A tethered drone takes its cable's pull on a vertical strut behind the camera. This part carries the strut's top and passes the pull to the hub and the rear arm. The datum is the centre of the strut's top end; heights count upward.

- Strut: tube 25 × 1 mm, to be held against pull and turning.
- Hub: two plates with a gap from 0 to 8 mm. A pair of M3 bolts passes through it 116 mm inboard.
- Rear arm: two clamps with flat undersides at 11 mm, each with a pair of M3 bolts, 86 and 18 mm inboard.
- The bolts of each pair are 31 mm apart across the arm.
- Load: 140 N at an eye 282 mm below the datum, up to 35° from plumb in any direction.

Fifty a year are needed, light enough to fly.

At 35° the pull is 80 N sideways and 115 N down, so the strut's top sees 80 × 0.282 = 22.6 N·m. One rigid beam over all three bolt pairs spreads that best. I mill it from 6061 in one piece; at 50 a year no casting tool pays.

The beam is 8 mm thick, so it fills the hub's gap and needs no spacers there. Two seats rise 3 mm more to meet the clamps. At 20 mm wide, an inward pull bends it to 110 MPa and a sideways pull twists it to about 70 MPa in shear, each under half the yield. Cross bars of 10 × 40 mm reach out to the bolts, and fillets join them to the beam.

A spigot 22.8 mm across and 28 mm long goes into the strut for bonding, with a 3.2 mm cross hole for a bolt. Its 16 mm bore saves mass where the stress is only about 26 MPa.

The model, in CadQuery:

```python
"""Tether anchor."""

import math
import cadquery as cq

FLOOR_T = 3
PLUG_D = 22.8
M3_CLEAR = 3.4
M3_FINE = 3.2
CLAMP_PITCH = 31
CLAMP_T = 7
CLAMP_W = CLAMP_PITCH + CLAMP_T
CLAMP_BOLTS = [(0, -CLAMP_PITCH / 2), (0, CLAMP_PITCH / 2)]
CLAMP_RADII = (60, 110)
BELLY_GAP = 8
STRUT_R = 226
STRUT_BORE = 16
ANCHOR_CLAMPS, ANCHOR_W, ANCHOR_BAR, ANCHOR_END_D, ANCHOR_SPIGOT = (140, 208), 20, (10, CLAMP_W + 2), 26, 28
ANCHOR_BOLTS = [(r - STRUT_R, y) for r in (CLAMP_RADII[1], *ANCHOR_CLAMPS) for _, y in CLAMP_BOLTS]


def spigot(length):
    """What is glued into a tube's end, hanging from z = 0."""
    return cq.Workplane("XY").circle(PLUG_D / 2).extrude(-length).faces("<Z").edges().chamfer(0.5)


def make_tether_anchor():
    """A beam under the rear arm, from the hub's outer clamp to the strut; the origin is on the strut's top."""
    stations, r = [x for x, _ in ANCHOR_BOLTS[::2]], ANCHOR_END_D / 2
    corner = (stations[-1] + ANCHOR_BAR[0] / 2, ANCHOR_BAR[1] / 2)
    angle = math.atan2(corner[1], corner[0]) - math.acos(r / math.hypot(*corner))
    touch = (r * math.cos(angle), r * math.sin(angle))

    bars = cq.Workplane("XY").pushPoints([(x, 0) for x in stations]).rect(*ANCHOR_BAR).extrude(BELLY_GAP)
    end = (
        cq.Workplane("XY")
        .moveTo(corner[0], -corner[1])
        .lineTo(touch[0], -touch[1])
        .threePointArc((r, 0), touch)
        .lineTo(*corner)
        .close()
        .extrude(BELLY_GAP)
    )
    # seats for the clamps
    seats = (
        cq.Workplane("XY", origin=(0, 0, BELLY_GAP))
        .pushPoints([(x, 0) for x in stations[1:]])
        .rect(*ANCHOR_BAR)
        .extrude(FLOOR_T)
        .edges("|Z")
        .fillet(2)
    )
    anchor = (
        cq.Workplane("XY")
        .center(stations[0] / 2, 0)
        .rect(-stations[0], ANCHOR_W)
        .extrude(BELLY_GAP)
        .union(bars)
        .union(end)
        .edges("|Z")
        .filter(lambda e: abs(abs(e.Center().y) - ANCHOR_W / 2) < 0.01)
        .fillet(6.2)
        .edges("|Z")
        .filter(lambda e: abs(abs(e.Center().y) - ANCHOR_BAR[1] / 2) < 0.01)
        .fillet(2)
        .union(seats)
        .union(spigot(ANCHOR_SPIGOT))
    )
    top = cq.Workplane("XY", origin=(0, 0, BELLY_GAP + FLOOR_T))
    side = cq.Workplane("XZ", origin=(0, -ANCHOR_BAR[1] / 2, -ANCHOR_SPIGOT / 2))
    return (
        anchor.copyWorkplane(top)
        .pushPoints([(0, 0)])
        .hole(STRUT_BORE)
        .copyWorkplane(top)
        .pushPoints(ANCHOR_BOLTS)
        .hole(M3_CLEAR)
        .copyWorkplane(side)
        .pushPoints([(0, 0)])
        .hole(M3_FINE)
    )


result = make_tether_anchor()
```
